On this wooden toy, small collars keep plywood pieces from wandering along smooth, nickel-plated 2 mm steel rods. One design must serve every place, twelve to a toy and 600,000 a year.

Measure from the collar's inner end. In the tightest place that end rests on a plastic boss, and the face of a moving plywood link lies 3.3 mm away. The link must keep a little play. Its hole is 2.2 mm, and it rubs on the collar while it rocks, with hardly any side force. A fixed screw head, 3.8 mm across, stands with its centre 8 mm from the rod's.

Children of six push the collars on by hand, either end first, and pull them off again to change a part. There is no tool and no glue. The toy stays indoors.

Grip without a tool means a soft material stretched over the rod. I mould the collar in LDPE with a 1.9 mm bore, 0.1 mm under the rod. It holds by friction, slides under finger pressure and can be used again.

A length of 3 mm leaves the link 0.3 mm of play in the tightest place. The outside is 5 mm, which covers the wood by 1.4 mm all round its 2.2 mm hole and stays 3.6 mm clear of the screw head.

The bore has a 0.3 mm lead-in at both ends, so a child need not look which way round it goes. One outer edge is rounded by the same amount.

At 600,000 a year the shape has to drop from a simple mould. It is a plain ring with a 1.55 mm wall, and pins from both halves meet in the bore.

CAD program (FreeCAD, mm):

```python
"""Bush."""

import FreeCAD as App
import Part
from FreeCAD import Vector

ROD_D = 2  # toy shaft wire
BUSH_HOLE = ROD_D - 0.1  # soft polyethylene, which a hand slides along the plain rod
LEAD_IN = 0.3
BUSH_D, BUSH_L = 5, 3

bush = Part.makeCylinder(BUSH_D / 2, BUSH_L)
bush = bush.cut(Part.makeCylinder(BUSH_HOLE / 2, BUSH_L + 2, Vector(0, 0, -1)))

hole_edges = [
    e for e in bush.Edges
    if isinstance(e.Curve, Part.Circle) and abs(e.Curve.Radius - BUSH_HOLE / 2) < 1e-6
]
bush = bush.makeChamfer(LEAD_IN, hole_edges)

top_edges = [
    e for e in bush.Edges
    if isinstance(e.Curve, Part.Circle)
    and abs(e.Curve.Radius - BUSH_D / 2) < 1e-6
    and abs(e.Curve.Center.z - BUSH_L) < 1e-6
]
bush = bush.makeFillet(LEAD_IN, top_edges)

result = bush
Part.show(result)
```
